- In a pressure gauge, this spring pushes the pointer shaft toward zero, so that gear backlash stays out of the reading.
- Inner end: a brass collet of 4.6 mm diameter on the shaft, with a 0.5 mm hole in its side, which is staked shut on the spring's end.
- Outer end: a fixed brass pillar of 3.5 mm diameter, 13.3 mm from the shaft's axis. A second one stands at the same distance, 88° round.
- Room along the shaft: 3.8 mm, between the moving sector and the front plate.
- The shaft is wound 270° before the gears mesh, and turns up to 275° further in use, about 200 times a day for ten years.
- Torque should start near 0.03 N mm and end no higher than about 0.065 N mm, since more would add pivot friction.
- It lies in glycol, at -10 to +50 °C.
- Quantity: 20,000 a year.

A torque this small, over one and a half turns, calls for a long, thin strip. I chose phosphor bronze, 0.1 x 0.3 mm, in ten turns. It springs well, resists the glycol and takes soft solder at the pillar.

The active length is 20 half circles with a mean radius of 6.7 mm, or 421 mm. With E x I = 110,000 x 0.3 x 0.1³ / 12 = 2.75 N mm², the torque is 2.75 x 4.71 / 421 = 0.031 N mm at zero and 0.062 N mm at the far stop. Bending stress there is 110,000 x 0.1 x 9.51 / (2 x 421) = 124 MPa, low for this metal.

The program draws the spring in place at zero, already wound 270°. It is coiled from flat wire with 9.25 turns in the same 421 mm, and the winding brings it to the ten turns drawn. The half circles grow by 0.46 mm each, which leaves 0.8 mm between turns at zero, and the coils pass the second pillar with 0.9 mm to spare. At the inside, a short bent tang enters the collet. At the outside, an eye hugs half of the pillar and gives the solder a long seam.

The part in OpenSCAD (millimetres):

```openscad
// Hairspring. A tang, half circles of growing radius from the collet out to the pillar.
// Drawn in place at zero, wound 270 degrees; the free spring has 9.25 turns.

$fn = 240;

MODULE = 0.3;
PINION_TEETH = 12;
SECTOR_TEETH = 144;
SECTOR_CUT_TEETH = 13;
PILLAR_D = 3.5;
STOP_R = 16.5;
COLLET_D = 4.6;
STRIP_T = 0.1;
STRIP_H = 0.3;
HALF_TURNS = 20;
SPRING_EYE = 180;
TANG_L = 0.4;
TANG_R = 0.3;

function polar(radius, angle) = radius * [cos(angle), sin(angle)];

RATIO = SECTOR_TEETH / PINION_TEETH;
POINTER_TRAVEL = 275; // from stop to stop
SECTOR_TRAVEL = POINTER_TRAVEL / RATIO;
SECTOR_HALF = SECTOR_CUT_TEETH * 180 / SECTOR_TEETH;
ARBOR = [MODULE * (PINION_TEETH + SECTOR_TEETH) / 2, 0];
STOP_ANGLE = 180 - SECTOR_TRAVEL / 2 - SECTOR_HALF;
ZERO_PILLAR = ARBOR + polar(STOP_R, STOP_ANGLE) + polar(PILLAR_D / 2, STOP_ANGLE - 90);
OVERLOAD_PILLAR = [ZERO_PILLAR.x, -ZERO_PILLAR.y]; // also holds the hairspring
SPRING_START_R = (COLLET_D + STRIP_T) / 2;
SPRING_EYE_R = (PILLAR_D + STRIP_T) / 2;
SPIRAL_STEP = (norm(OVERLOAD_PILLAR) - SPRING_EYE_R - SPRING_START_R) / HALF_TURNS;
SPRING_RADII = [for (i = [0 : HALF_TURNS - 1]) SPRING_START_R + i * SPIRAL_STEP];
TANG_TIP = [SPRING_START_R - TANG_R - TANG_L, -TANG_R];

// Points along an arc, without its first one.
function arc(center, radius, start, sweep) =
    let (n = ceil($fn * abs(sweep) / 360))
    [for (j = [1 : n]) center + polar(radius, start + sweep * j / n)];

// The hairspring's inner end, shifted to the left of the path by side.
function tang(side) = concat(
    [TANG_TIP + [0, side], TANG_TIP + [TANG_L, side]],
    arc([SPRING_START_R - TANG_R, 0], TANG_R - side, -90, 90)
);

// One edge of the wire, from the tang's tip to the pillar.
function edge(side) = concat(
    tang(side),
    [for (i = [0 : HALF_TURNS - 1])
        each arc([i % 2 * SPIRAL_STEP, 0], SPRING_RADII[i] - side, i % 2 * 180, 180)],
    arc([norm(OVERLOAD_PILLAR), 0], SPRING_EYE_R + side, 180, -SPRING_EYE)
);

function reversed(points) = [for (i = [len(points) - 1 : -1 : 0]) points[i]];

// The hairspring's flat wire.
module strip() {
    linear_extrude(height = STRIP_H, center = true)
        polygon(concat(edge(-STRIP_T / 2), reversed(edge(STRIP_T / 2))));
}

strip();
```
